A chamber 914 mm square outside stands in a framed wall opening of 930 mm, which leaves 8 mm all round. On the clean side a flat frame has to cover that gap and hold the chamber to the wall. This part is one side of the frame; four make it up, so 800 are needed a year.

Its inner edge is 914 mm long and lies against the chamber's outside face, except for the last 4 mm at one end. Two opposite corners of the chamber are bent there, to an outside radius of 4 mm; the other two are square. Its wall side is 50.8 mm behind the chamber's clean end. The framing starts 8 mm out from the chamber and takes M6 or 1/4 inch screws.

A sill carries the weight. In a 100 mm wall, though, the 99 kg chamber has its middle 306 mm beyond the sill. With a 20 kg box inside, it tips and pulls the lowest side off the wall with about 400 N. The frame is wiped with 70% isopropanol and must have no open joints.

A frame cut in one piece would leave a 914 mm square of scrap, so each side is a separate strip, laser cut from 3 mm DC01. Its ends are mitred at 45°, and four identical strips close the corners. They are welded to the chamber and to each other, then powder coated with it. At the chamber's two bent corners the weld also has to fill a gap of up to 1.7 mm (4 x (√2 - 1)) inside the mitre.

The strip is 38 mm wide, 914 mm long at the inner edge and 990 mm at the outer. With the chamber centred it laps the framing by 30 mm.

Four 7 mm holes take either screw. They lie on the strip's middle line, 19 mm from the chamber and 288 mm apart. That is only 11 mm from the framing's edge, so the chamber has to be shimmed central.

The 400 N pull puts 100 N on each hole. If only 40 mm of the strip's length resists it, the root sees 32 MPa (100 x 19 / 60 mm³). The wall fixings themselves are to be tested.

The model, in build123d:

```python
"""Fixed flange."""

from build123d import *

SIZE = 914
HALF = SIZE / 2
FLANGE = 38
FLANGE_T = 3
FLANGE_HOLE = 7
FLANGE_PITCH = 288


def outline(*points):
    with BuildSketch() as sketch:
        with BuildLine():
            Polyline(*points, close=True)
        make_face()
    return sketch.sketch


def flange_face(half, root, width):
    with BuildSketch() as face:
        add(outline((-half - root, root), (half + root, root), (half + width, width), (-half - width, width)))
        with Locations((0, width / 2)), GridLocations(FLANGE_PITCH, 0, 4, 1):
            Circle(FLANGE_HOLE / 2, mode=Mode.SUBTRACT)  # for M6 or 1/4 inch wall fasteners
    return face.sketch


with BuildPart() as strip:
    with BuildSketch(Plane.XZ):
        add(flange_face(HALF, 0, FLANGE))
    extrude(amount=-FLANGE_T)

result = strip.part
```
